Two of these, one a side, hold down the rear edge of a glazing robot's plastic hood and carry the closing panel behind it, which weighs about 4 kg and is welded to their rear edges. That makes 160 a year. Measure y from the machine's middle and z from its underside.

The hood's outer face rises at y 240 to z 440, then leans inward in a bulge through (188, 544) to (132, 627), where its crown begins. It ends 6 mm short of the base's rear face. All screws are M5, 18 mm ahead of that face: one in the steel base side at z 162, one in the hood's flank at z 416, and on top, at z 629, one in a steel stay at y 25 and one in the hood's crown at y 78, whose insert stands 2 mm proud. A fork pocket beside the base reaches up to z 80, and the weld between the two, which runs right under the band, up to z 81.8. People brush past this edge, and the machine lives outdoors.

The job is light but the band has to follow the hood, so I fold it from a 2 mm strip of mild steel. Laser cutting and three bends need no tool of their own.

The inside face runs up at y 240, turns in at z 446, turns again at (192, 544) and levels out at z 629, ending at the machine's middle. With only two bends, the straight run would cut into the hood's bulge. All bends have an inside radius of 8 mm.

At 36 mm wide, the band is flush with the base's rear face and laps 30 mm over the hood. The screws sit on its centreline, in 5.5 mm holes. Two of them go into steel, at the base side and at the stay, so the panel's weight doesn't hang on the plastic. The foot stops at z 85, 5 mm above the fork pocket and 3.2 mm above the weld. At z 82 it would still clear the pocket by 2 mm, but the weld by only 0.2 mm. A bead's height varies by more than that, and a high one would push the band's holes off their threads. The long edges are rounded to 0.3 mm for hands, and the band is painted.

CAD program (FreeCAD, mm):

```python
"""Rear band, drawn lying down: x is the machine's y, on its negative side, y is the height z, and z runs along the machine from the band's centreline."""

import FreeCAD as App
import Part
from FreeCAD import Vector

CLEAR = {3: 3.4, 4: 4.5, 5: 5.5, 6: 6.6, 8: 9, 10: 11, 16: 17}
EDGE_BREAK = 0.3  # the round on those cut edges of large pieces that a hand meets; small pieces are tumbled
BASE_W = 480
STAY_SCREW_Y = 25
BAND_W, BAND_T, BAND_R, BAND_TOP = 36, 2, 8, 629
BAND_LINE = [(-240, 85), (-240, 446), (-192, 544), (-133, BAND_TOP), (0, BAND_TOP)]  # inside face, (y, z)
BAND_SCREWS = (162, 416)
CROWN_SCREW_Y = 78


def folded(line, t, r):
    """The section of a strip, t thick to the left of its line, bent to the right with the inside radius r."""
    points = [Vector(x, y, 0) for x, y in line]
    ways = [(b - a).normalize() for a, b in zip(points, points[1:])]
    lefts = [Vector(-w.y, w.x, 0) for w in ways]
    edges = []
    for offset in (0, t):
        start = points[0] + lefts[0] * offset
        radius = r + offset
        for p, a, b in zip(points[1:], lefts, lefts[1:]):
            centre = p - (a + b) * (r / (1 + a.dot(b)))
            middle = (a + b).normalize()
            first, last = centre + a * radius, centre + b * radius
            edges.append(Part.LineSegment(start, first).toShape())
            edges.append(Part.Arc(first, centre + middle * radius, last).toShape())
            start = last
        edges.append(Part.LineSegment(start, points[-1] + lefts[-1] * offset).toShape())
    for p, left in ((points[0], lefts[0]), (points[-1], lefts[-1])):
        edges.append(Part.LineSegment(p, p + left * t).toShape())
    return Part.Face(Part.Wire(Part.sortEdges(edges)[0]))


def break_edges(shape):
    """Rounds off the edges of the two end faces along z."""
    edges = [e for e in shape.Edges if abs(abs(e.CenterOfMass.z) - BAND_W / 2) < 1e-4]
    return shape.makeFillet(EDGE_BREAK, edges)


def drill(shape, d, depth, *places):
    """Holes into the shape, each from its point along its direction."""
    return shape.cut([Part.makeCylinder(d / 2, depth, at, z) for at, z in places])


section = folded(BAND_LINE, BAND_T, BAND_R).translated(Vector(0, 0, -BAND_W / 2))
band = break_edges(section.extrude(Vector(0, 0, BAND_W)))
band = drill(
    band,
    CLEAR[5],
    BAND_T,
    *[(Vector(-BASE_W / 2, z, 0), Vector(-1, 0, 0)) for z in BAND_SCREWS],
    *[(Vector(-y, BAND_TOP, 0), Vector(0, 1, 0)) for y in (STAY_SCREW_Y, CROWN_SCREW_Y)],
)

result = band
Part.show(result)
```
